A castor's upright stem turns in two ball bearings, 12 × 28 × 8 mm, pressed into a housing against shoulders. Between the bearings' facing sides there are 10 mm. Design the piece that keeps their inner rings apart when the nut on the stem is tightened.

The stem is 11.98 mm in diameter. The inner rings are 17.1 mm outside, and the outer rings begin at 17.7 mm. The housing's bore between the shoulders is 24 mm. Allow for a clamping force of 5 kN. The piece turns with the stem and must touch nothing that stands still.

The castor runs on wet, salty sand. One is needed a year.

The nut's force has to pass from one inner ring to the other without loading the balls, so the piece is a plain sleeve as long as the gap between the bearings: 10 mm. If it were shorter than the distance between the housing's shoulders, the nut would press on the balls after all. I therefore measure that distance and face the sleeve to it, 0 to 0.02 mm over.

Its bore is 12.2 mm, which slides over the stem with 0.22 mm of play. The outside is 16 mm. It therefore bears only on the inner rings and stays clear of the outer rings, with 4 mm to the housing all round. The ring area is π/4 × (16² − 12.2²) = 84 mm², so 5 kN presses it with 59 N/mm².

I turn it from 316 stainless bar, since salt water that gets past a seal would rust plain steel against the bearings. Turning also gives square, parallel ends, which the bearings need to stay in line.

The model, in CadQuery:

```python
"""Swivel spacer."""

import cadquery as cq

HOUSING_H = 26
STEM_D = 12
STEM_COLLAR_D = 16
BEARINGS = {"608": (8, 12.5, 13.1, 22, 7), "6001": (12, 17.1, 17.7, 28, 8)}  # bore, inner ring, outer ring, outside, width
SWIVEL_SPACER = HOUSING_H - 2 * BEARINGS["6001"][4]
bore = STEM_D + 0.2
outside = STEM_COLLAR_D
height = SWIVEL_SPACER

result = cq.Workplane("XY").circle(outside / 2).circle(bore / 2).extrude(height)
```
